- Job: hold a drive motor lengthwise in the hull of a pipe crawler, and carry the plate in which the motor's bevel pinion runs.
- Datum: the motor's axis and front face.
- Motor: 42 mm diameter, 0.85 kg, 112 mm long; pilot 25 mm; four M4 threads, 8 mm deep, on a 35 mm circle.
- Pinion plate: lies 10 mm in front of the motor's face, centred by a 24.99 mm spigot 2 mm long, with two M4 screws 23 mm either side of the axis, across the hull.
- Hull: side walls 72 mm apart. The motor's axis is 6 mm off the middle between them. The floor is 37 mm below the axis and the deck 43 mm above. The walls can be drilled from outside.
- Torque up to 14 N m, in both directions. The pinion drives a bevel gear that lies toward the nearer wall: their 20 degree teeth meet 15.2 mm from the motor's axis and 24.8 mm in front of its face.
- Dry inside the hull. 400 a year.

A plain milled block of 6061-T6 does this: 10 mm thick, 38 mm high and 71.9 mm long, which leaves 0.1 mm for sliding it between the walls. Its bore lies 6 mm off centre, as the motor does.

One through bore of 25.02 mm takes the motor's pilot from one side and the pinion plate's spigot from the other, so both centre on the same surface.

The four motor screws sit in counterbores 4.5 mm deep. Their 4 mm heads stay below the face, and the pinion plate lies flat.

Two M5 threads in each end take screws through the hull's walls, 10 mm above and below the axis. At 14 N m the pinion's teeth push up or down with 14 / 0.0152 = 920 N. The nearer end takes 920 x (42 + 15.2) / 72 = 730 N of this, or 365 N a screw. The push lies 24.8 - 5 = 19.8 mm in front of the screws, so it also twists the block with 18 N m. Half of that on each end's two screws, 20 mm apart, is 455 N a screw along the hull, and the teeth's thrust of 240 N adds 95 N. Together that makes 660 N on the worst screw. The 10 mm thickness leaves 2.5 mm of metal on either side of these threads.

M4 threads in the ends would be too small. A class 8.8 screw of that size clamps with about 4 kN and grips 600 N at a friction of 0.15, which is 60 N short, so the mount could shift in its screw holes as the drive reverses. M5 screws of class 8.8, tightened to 6 N m, clamp with about 6.5 kN and grip 970 N. They are 16 mm long and reach 9 mm into the block. The hull's designer is asked for 5.5 mm holes in the 12 mm walls, counterbored 9.5 mm wide and 5 mm deep so that the heads clear the gears that turn 1.5 mm outside.

The model, in CadQuery:

```python
"""Motor mount. Built about the motor's axis; the motor's face lies on z = 0."""

import cadquery as cq

BOTH = (1, -1)
PITCH = {2: 0.4, 2.5: 0.45, 3: 0.5, 4: 0.7, 5: 0.8, 6: 1, 8: 1.25}  # ISO metric coarse
CLEARANCE = {2: 2.4, 2.5: 2.9, 3: 3.4, 4: 4.5, 5: 5.5, 6: 6.6, 8: 9}  # ISO 273
COUNTERBORE = {2: 4.4, 2.5: 5.3, 3: 6.2, 4: 7.5, 5: 9.5}
LEAD = 0.5  # lead-in of bores and shaft ends
BAY_Y = 36
SINK = 4.5
MOTOR_Y = 6
MOTOR_PCD = 35
MOTOR_PILOT = 25
MOUNT_T, MOUNT_Z, MOUNT_SCREW_Z = 10, 19, 10
PINION_SCREWS = [(0, s * 23) for s in BOTH]
MOTOR_SCREWS = [(a * MOTOR_PCD / 8**0.5, b * MOTOR_PCD / 8**0.5) for a in BOTH for b in BOTH]


def tap_drill(size, pitch=None):
    return round(size - (pitch or PITCH[size]), 2 if size < 3 else 1)


def thread_depth(size, reach, pitch=None):
    return round(reach + 1.5 * (pitch or PITCH[size]) + 0.1, 1)


def tapped(work, size, reach):
    """A blind thread at each point of work, for a screw whose tip comes so deep."""
    deep = thread_depth(size, reach)
    return work.cboreHole(tap_drill(size), size, deep, thread_depth(size, deep))


mount = (
    cq.Workplane("XY", origin=(0, MOTOR_Y, 0))
    .box(2 * MOUNT_Z, 2 * BAY_Y - 0.1, MOUNT_T, centered=(True, True, False))
    .edges("|Z")
    .chamfer(1)
)
mount = mount.faces("<Z").workplane(origin=(0, 0, 0)).hole(MOTOR_PILOT + 0.02)
mount = mount.faces("<Z").edges("%CIRCLE").chamfer(LEAD)
mount = (
    mount.faces(">Z")
    .workplane(origin=(0, 0, 0))
    .pushPoints(MOTOR_SCREWS)
    .cboreHole(CLEARANCE[4], COUNTERBORE[4], SINK)
)
mount = tapped(mount.faces(">Z").workplane(origin=(0, 0, 0)).pushPoints(PINION_SCREWS), 4, 6)
for s in BOTH:
    end = cq.Plane(
        origin=(0, MOTOR_Y + s * (BAY_Y - 0.05), MOUNT_T / 2), xDir=(1, 0, 0), normal=(0, s, 0)
    )
    screws = mount.copyWorkplane(cq.Workplane(end)).pushPoints([(k * MOUNT_SCREW_Z, 0) for k in BOTH])
    mount = tapped(screws, 5, 9)  # M4 would slip as the drive reverses

result = mount
```
